- Non-return flap in a pool cleaner's filter basket: the flow lifts it, and it falls shut when the pumps stop, so that leaves stay in.
- Datum: the middle of a row of three holes in the flat roof it lies on; y across the opening.
- Roof: polypropylene, 2.2 thick, 179 long; it reaches from y −7 to 33.4.
- Holes: 4 across, at x −60, 0 and 60.
- Opening: x ±84, y 5 to 29.
- Flow: 12 m³/h upward, which presses on the flap with about 1.4 N. It should open some 50°.
- Fitted and changed by hand, without tools.
- Chlorinated water, grit, thousands of cycles.
- One per robot: 20,000 a year.

A hinge with a pin would jam with grit, so the flap bends instead. Silicone stays supple in pool water, and pressing it in a mould gives sheet and plugs in one piece.

The thickness decides whether it opens. The flow's 1.4 N acts about 12 mm beyond the bend, or 17 N mm. Bending silicone of about 2 MPa through 50° over 5 mm takes some 17 N mm at 1.5 mm thickness, but nearly 80 at 2.5 mm. So it is 1.5 mm; the real opening is to be tested.

The sheet is 176 × 38 mm and overlaps the opening by 4 mm at the ends and the far edge, enough to seal without touching the basket's walls.

Three plugs hold it. Their 3.9 mm stems fill the holes, and 5.2 mm heads with tapered tips are pulled through by hand and spring out behind the roof. A tip alone would give nothing to pull: it goes only 1.4 mm into its hole before the taper meets the edge, and so ends 0.8 mm short of the roof's far side, where fingers would grip it. So each tip runs out into a tail 2.4 mm across and 10 mm long, of which some 9 mm then stands out behind the roof to pull on.

The model, in CadQuery:

```python
"""Intake flap. The flow lifts it; its three plugs are pulled through the roof that it lies on."""

import cadquery as cq

INTAKE_HALF = 85
PLUG_HOLE = 4
BASKET_WALL = 2.2
FLAP_PEGS = (-60, 0, 60)


def rubber_plug(wall):
    """A stem through a wall of that thickness, the head that is pulled through it, and a tail to pull it by."""
    r = PLUG_HOLE / 2
    return (
        cq.Workplane("XZ")
        .polyline([(0, 0), (r - 0.05, 0), (r - 0.05, -wall), (r + 0.6, -wall), (r + 0.6, -wall - 0.6), (1.2, -wall - 3), (1.2, -wall - 13), (0, -wall - 13)])
        .close()
        .revolve(360, (0, 0, 0), (0, 1, 0))
    )


part = (
    cq.Workplane("XY")
    .box(2 * (INTAKE_HALF + 3), 38, 1.5, centered=(True, False, False))
    .translate((0, -5, 0))
    .edges("|Z")
    .fillet(3)
)
for x in FLAP_PEGS:
    part = part.union(rubber_plug(BASKET_WALL).translate((x, 0, 0)))

result = part
```
